We need the floating link between two steel hubs in a dry shaft coupling, 10,000 a year. All positions are from its middle, the same to both sides.

Each hub has 42 external involute teeth, module 1.75, 25 degrees, from 3.5 to 23.5 mm. They are 1.42 mm thick on the 73.5 mm pitch circle at mid-width, and crowned nearly to a point at the ends. Tips are 75 mm across (74 at the ends), roots 67.1. A plain 65 mm nose reaches in to 2 mm.

The link carries 200 N m at peak while each hub tilts 1 degree and their spacing changes by up to 1 mm either way. Leave about 0.4 mm of play in each mesh. It must keep itself between the hubs, drifting no more than 2 mm at the nominal spacing, and let a hub enter unseen from 2 mm aside. Leave the hubs uncovered beyond 28 mm. The housing's bore is 100 mm, at -10 to +60 °C.

Dry running against steel points to nylon, and 84 internal grooves at this volume point to moulding. I use PA6.

The groove flanks, carried on to the pitch circle, are 1.82 mm apart at 13.5 mm, where the crowns run, which gives the 0.4 mm of play. Crests at 68.3 mm clear the hub's roots by 0.6 mm, so the flanks do the centring.

Solid, the wall behind the grooves would be over 6 mm and slow to cool. A flared slot behind each groove brings it to about 4 mm between the end tapers and leaves teeth about 3.4 mm thick.

A 4 mm rib in the middle stops against either tooth ring after 1.5 mm. Its 66.5 mm bore clears the nose. Grooves and slots are drafted 0.6 degrees from the rib outward, so two cores can draw.

Each mouth is 80.5 mm across, 3.2 mm a side over the tooth ends, and the cone behind it leads the hub in. At 47 mm long, the sleeve ends at 25 mm even when drifted.

CAD program (build123d, mm):

```python
"""Sleeve."""

import math
from build123d import *

module, teeth, pressure_angle = 1.75, 42, 25
pitch_d = module * teeth
tip_d = 75
root_d = tip_d - 4.5 * module  # close to the hub's body; the root stays straight
shift = (tip_d - pitch_d) / (2 * module) - 1  # of the profile, in modules
tooth_thickness = module * (math.pi / 2 + 2 * shift * math.tan(math.radians(pressure_angle)))
nose_length = 1.5
ring_width = 20
ring_middle = nose_length + ring_width / 2
sleeve_d, sleeve_length = 88, 47
taper_length, taper_end_d, end_radius = 7.5, 83.5, 1.5
parting_z = sleeve_length / 2 - taper_length
rib_width, rib_bore = 4, 66.5  # the rib keeps the sleeve between the tooth rings
crest_d = root_d + 1.2  # clear of the hub's roots: the flanks centre the sleeve
wall, web = 4, 1  # a slot behind each groove cores the moulding out to this wall, and the rib to this web
slot_width, slot_depth, slot_fillet = 2.3, 4, 0.5
mouth_d, mouth_depth, mouth_radius = 80.5, 2.5, 0.3  # plain, and just wider than the slots
lead_in = 2.5  # behind the mouth the tooth ends form a cone, which guides a hub that comes in blind
draft = 0.6  # degrees
hub_gap = 4  # when running: the coupling is then 88 long, its tooth rings flush with the sleeve's ends
mesh_z = hub_gap / 2 + ring_middle  # the sleeve's drafted teeth have their sizes here, where the crowns run


def corners(sketch, *points):
    return [sketch.vertices().sort_by_distance(point)[0] for point in points]


def flank(thickness, inner_r, outer_r, turn=0):
    """Three points on the +y flank of an involute tooth that points along +x, turned by so many degrees."""
    on_pitch, points = math.radians(pressure_angle), []
    for r in (inner_r, (inner_r + outer_r) / 2, outer_r):
        here = math.acos(pitch_d / 2 * math.cos(on_pitch) / r)
        half_angle = thickness / pitch_d + (math.tan(on_pitch) - on_pitch) - (math.tan(here) - here)
        points.append(Vector(r, 0).rotate(Axis.Z, math.degrees(half_angle) + turn))
    return points


def tooth_space(side):
    """The space between a flank and its mirror image."""
    other = [Vector(p.X, -p.Y) for p in side]
    with BuildSketch(mode=Mode.PRIVATE) as space:
        with BuildLine():
            ThreePointArc(*side)
            Line(side[-1], other[-1])
            ThreePointArc(*other)
            Line(other[0], side[0])
        make_face()
    return space.sketch


end, rib, slope = sleeve_length / 2, rib_width / 2, math.tan(math.radians(draft))
mouth = [(mouth_d / 2, end), (mouth_d / 2 - mouth_depth * slope, end - mouth_depth)]
crest = [(crest_d / 2 + (z - mesh_z) * slope, z) for z in (end - mouth_depth - lead_in, rib)]
inside = [*mouth, *crest, (rib_bore / 2, rib)]
outside = [(taper_end_d / 2, -end), (sleeve_d / 2 - 2 * parting_z * slope, -parting_z),
           (sleeve_d / 2, parting_z), (taper_end_d / 2, end)]
with BuildPart() as grooves:  # one from each end, drafted all round
    for z in (rib, end):
        growth = (z - mesh_z) * slope
        thickness = tooth_thickness + 2 * growth / math.cos(math.radians(pressure_angle))
        with BuildSketch(Plane.XY.offset(z)):
            add(tooth_space(flank(thickness, root_d / 2, tip_d / 2)))
    loft(ruled=True)
    with BuildSketch(Plane.XY.offset(web / 2)) as slot:  # flared, so that the teeth between keep an even thickness
        with Locations((sleeve_d / 2 - parting_z * slope - wall - slot_depth / 2, 0)):
            Trapezoid(slot_width, slot_depth, 90 - 180 / teeth, rotation=90)
        fillet(slot.vertices(), slot_fillet)
    extrude(amount=end, taper=-draft)
    mirror(about=Plane.XY)
with BuildPart() as sleeve:
    with BuildSketch(Plane.XZ) as section:
        Polygon(*outside, *inside, *[(r, -z) for r, z in reversed(inside)], align=None)
        fillet(corners(section, outside[0], outside[-1]), end_radius)
        fillet(corners(section, (mouth_d / 2, -end), (mouth_d / 2, end)), mouth_radius)
    revolve(axis=Axis.Z)
    with PolarLocations(0, teeth):
        add(grooves.part, mode=Mode.SUBTRACT)

result = sleeve.part
```
